This part raises a lifting eye above the shoulder cover of a 67 kg robot that works under a hoist.

- Datum: the top of an aluminium beam, 14 mm thick, with an M8 thread right through.
- Above: an M8 eye bolt with a 40 mm shank and a 20 mm collar. At least 12 mm of its thread must sit in the beam, and it must not come out below.
- Around: a thin painted cover with a 22 mm hole on the same axis. Its skin slopes, and is about 27 mm above the beam at the highest edge of the hole. The cover must carry no load.
- Load: 330 N up and 330 N sideways at the eye's centre, 18 mm above this part, when both sling legs pull at 45°; or 657 N, mostly upward, when one leg holds the robot alone.
- Indoor use; 100 pieces a year.

The bolt and the cover leave little choice of height. At 27 mm the eye's collar comes level with the highest edge of the cover, and 13 mm of thread remain for the 14 mm beam.

I make the post a plain tube, 20 mm outside, to match the collar and leave 1 mm all round in the cover's hole. The bore is 8.5 mm, so the M8 shank passes freely and its tension clamps the post to the beam.

The sideways pull acts 45 mm above the beam and gives 330 × 0.045 = 15 N m. The foot tips about its edge, 9.5 mm from the axis, so with the upward pull the bolt needs about 1.9 kN of preload to hold it down. An M8 gives that easily. Aluminium 6061 turned from bar is enough for this squeeze, and 0.5 mm chamfers break the outer edges.

The part in build123d (millimetres):

```python
"""Eye post."""

import math
from build123d import *

EDGE = 0.5  # chamfer of outside edges
EYE_POST = (20, 8.5, 27)


def broken(profile):
    """A corner given as (radius, z, chamfer) becomes its two points."""
    points = []
    for before, corner, after in zip(profile[-1:] + profile, profile, profile[1:] + profile[:1]):
        for other in (before, after) if len(corner) > 2 else (None,):
            share = corner[2] / math.dist(corner[:2], other[:2]) if other else 0
            points.append(tuple(round(corner[i] + share * ((other or corner)[i] - corner[i]), 4) for i in (0, 1)))
    return points


def turn(profile):
    """Revolves a (radius, z) profile into the part being built."""
    with BuildSketch(Plane.XZ, mode=Mode.PRIVATE) as section:
        with BuildLine():
            Polyline(*broken(profile), close=True)
        make_face()
    revolve(section.sketch, Axis.Z)


def ring(inside, outside, z0, z1, edge=0):
    """The profile of a plain ring."""
    corner = (edge,) if edge else ()
    return [(inside / 2, z0), (outside / 2, z0, *corner), (outside / 2, z1, *corner), (inside / 2, z1)]


def eye_post_profile():
    d, bore, height = EYE_POST
    return ring(bore, d, 0, height, EDGE)


with BuildPart() as post:
    turn(eye_post_profile())

result = post.part
```
